This link of a rover's sample arm joins the elbow servo to the wrist servo, whose axes are parallel and 150 mm apart. At the elbow, the horn's face lies 20.5 mm from the arm's middle, with four M2.5 threads on an 18 mm circle, and a 4 mm pivot screw stands opposite; the servo's case sweeps 21.2 mm round the axis. The wrist servo's case is 33 mm thick and ends 111 mm from the elbow, with M2 threads in both faces, 117 mm from the elbow and 8 mm either side of the middle. The elbow stalls at 6.4 N·m, and a 1.5 mm hoist cord, tied on near the wrist, pulls up to 136 N. Two are needed a year, for dry, sandy ground.

A fork at one end, a socket at the other and a light frame between them would take several machined pieces; printed in PETG it is one. It is printed on its edge, so the layers run along the ears instead of across them.

The fork's ears are 4 mm thick and its throat 24 mm deep, clear of the turning case. Plastic under screw heads creeps, so the holes are sized for bonded steel sleeves, 4.5 mm across at the horn. At stall each of the four passes 6.4 / (4 x 0.009) = 178 N, or 10 MPa on the plastic. The other ear takes a bush for the pivot.

Two 4 mm side walls, 26 mm deep, join the ends. If one wall took the whole stall moment it would bear about 18 MPa at its weakest row of holes. Diamond windows lighten the walls, and the last one can take the cord's knot. Two cheeks, 12 mm deep, grip the wrist servo's case.

CAD program (build123d, mm):

```python
"""Forearm."""

import math
from collections import namedtuple
from build123d import *

CLEAR = {2: 2.4, 2.5: 2.9, 3: 3.4, 4: 4.5}
BUSH_PRESS = 0.03
LEAD_IN = 0.3
Servo = namedtuple("Servo", "name wide long thick nose horn circle thread rows across boss grams stall rpm amps back")
SMALL = Servo("Small servo", 36, 51, 33, 12, 22, 16, 2, (19, 33), 8, 2.7, 75, 2.5, 55, 1.4, True)
STRONG = Servo("Arm servo", 35, 56, 35, 17, 24, 18, 2.5, (19, 33), 8, 2.7, 123, 6.1, 50, 4.5, True)  # sized for the stretched arm
HORN = 3
ARM_D = 26
WALL = 4
FORK = 24
TAIL = SMALL.long - SMALL.nose
SOCKET = 12  # depth to which a link grips a servo's case
LINER_D, LINER_PLAY, IDLER_BUSH = {2: 4, 2.5: 4.5}, 0.1, 5.5
FOREARM = 150
CUT = Mode.SUBTRACT
X, Y, Z = Vector(1, 0, 0), Vector(0, 1, 0), Vector(0, 0, 1)
SIDES = (-1, 1)


def sin(degrees):
    return math.sin(math.radians(degrees))


def cos(degrees):
    return math.cos(math.radians(degrees))


def spot(x, y, z, way=Z, up=None):
    """A place whose z points along way, and whose y points along up."""
    up = (Y if abs(way.Z) > 0.9 else Z) if up is None else up
    return Plane((x, y, z), x_dir=up.cross(way), z_dir=way).location


def ring(diameter, count=4, start=45):
    return [(diameter / 2 * cos(start + k * 360 / count), diameter / 2 * sin(start + k * 360 / count)) for k in range(count)]


def outline(*corners):
    """A face inside corners (x, y) or (x, y, radius)."""
    points, runs = [Vector(c[0], c[1]) for c in corners], []
    for k, (corner, p) in enumerate(zip(corners, points)):
        a, b = (points[k - 1] - p).normalized(), (points[(k + 1) % len(points)] - p).normalized()
        r, half = corner[2] if len(corner) > 2 else 0, a.get_angle(b) / 2
        reach = r * cos(half) / sin(half)
        runs.append((p + a * reach, p + (a + b).normalized() * (r / sin(half) - r), p + b * reach) if r else (p, p, p))
    edges = []
    for before, run in zip(runs[-1:] + runs, runs):
        if (run[0] - before[2]).length > 1e-6:
            edges.append(Edge.make_line(before[2], run[0]))
        if (run[0] - run[2]).length > 1e-6:
            edges.append(Edge.make_three_point_arc(*run))
    face = Face(Wire(edges))
    return face if face.normal_at().Z > 0 else -face


def prism(faces, axis, a, b, mode=Mode.ADD):
    """Extrudes faces from a to b along "x" (drawn in y, z), "y" (in x, z) or "z" (in x, y)."""
    plane, way = {"x": (Plane.YZ.offset(a), X), "y": (Plane.XZ.offset(-a), Y), "z": (Plane.XY.offset(a), Z)}[axis]
    faces = faces if isinstance(faces, list) else faces.faces()
    extrude([plane * f for f in faces], b - a, dir=way, mode=mode)


def rounds(d, points, axis, a, b, mode=Mode.ADD):
    prism([Pos(*p) * Face(Wire.make_circle(d / 2)) for p in points], axis, a, b, mode)


def holes(d, points, axis, a, b):
    rounds(d, points, axis, a, b, CUT)


def seat(d, at, axis, a, b, mouths=()):
    """A bore from a to b, with a lead-in at each of mouths."""
    holes(d, [at], axis, a, b)
    for end in mouths:
        centre, way = {"x": ((end, *at), X), "y": ((at[0], end, at[1]), Y), "z": ((*at, end), Z)}[axis]
        with Locations(spot(*centre, way if end == b else -way)):
            Cone(d / 2, d / 2 + LEAD_IN, LEAD_IN, align=(Align.CENTER, Align.CENTER, Align.MAX), mode=CUT)


def flared(face, axis, back, front, edge=0.6):
    """Extrudes face from back to front, and chamfers it all round at the front."""
    way, plane = math.copysign(1, front - back), {"x": Plane.YZ, "y": Plane.XZ, "z": Plane.XY}[axis]
    prism(face, axis, *sorted((back, front - way * edge)))
    start = plane.offset((front - way * edge) * (-1 if axis == "y" else 1)) * face
    extrude(start if start.normal_at().dot({"x": X, "y": Y, "z": Z}[axis]) * way > 0 else -start, edge, taper=45)


def horn_holes(servo, centre=(0, 0)):
    return [(centre[0] + x, centre[1] + y) for x, y in ring(servo.circle)]


GRIP = TAIL - SMALL.rows[1]  # a socket's screws, from its floor


def span(servo):
    """From a servo's middle to the inner and the outer face of a fork's ear."""
    return servo.thick / 2 + HORN, servo.thick / 2 + HORN + WALL


def fork(servo, length, throat=FORK):
    """Two ears that reach to -length: one is screwed to the horn, the other's bush turns on a shoulder screw."""
    half, (inner, outer) = ARM_D / 2, span(servo)
    for s in SIDES:
        flared(outline((-half, half, half), (half, half, half), (half, -length), (-half, -length)), "x", s * outer, s * inner)
    holes(LINER_D[servo.thread] + LINER_PLAY, horn_holes(servo), "x", inner, outer)
    holes(5, [(0, 0)], "x", inner, outer)
    seat(IDLER_BUSH - BUSH_PRESS, (0, 0), "x", -outer, -inner, [-outer])
    prism([outline((s * (inner + 1), 3.5 - throat), (s * (inner + 1), -throat), (s * (inner - 2.5), -throat)) for s in SIDES], "y", -half, half)


def socket(servo, axis, floor, way):
    """Two cheeks, square to axis, that stand on floor and grip a servo's case."""
    top, half, (outer, _) = floor + way * SOCKET, ARM_D / 2, span(servo)
    for s in SIDES:
        flared(outline((-half, floor - way), (half, floor - way), (half, top, 4), (-half, top, 4)), axis, s * outer, s * (servo.thick / 2 + 0.1))
    holes(LINER_D[servo.thread] + LINER_PLAY, [(s * servo.across, floor + way * GRIP) for s in SIDES], axis, -outer, outer)


length = FOREARM
servo = SMALL

floor, half, (inner, outer), (end, _) = TAIL - length, ARM_D / 2, span(STRONG), span(servo)
waist = [(outer, -FORK), (outer, -FORK - 12), (end, floor + 6), (end, floor)]
top, low = -FORK - 5, floor + 5
count = int((top - low) // 16)
rows = [(top + low) / 2 + 15 * (k - (count - 1) / 2) for k in range(count)]
with BuildPart() as link:
    fork(STRONG, FORK)
    prism(outline(*waist, *[(-x, z) for x, z in waist[::-1]]), "y", -half, half)
    prism(outline((inner, top, 5), (end - WALL, low, 5), (WALL - end, low, 5), (-inner, top, 5)), "y", -half, half, CUT)
    socket(servo, "x", floor, -1)
    prism([outline((-4, z), (0, z + 4), (4, z), (0, z - 4)) for z in rows], "x", -outer, outer, CUT)
    holes(CLEAR[2], [(s * 8, z + dz) for z in rows for s in SIDES for dz in (-3.75, 3.75)], "x", -outer, outer)

result = link.part
```
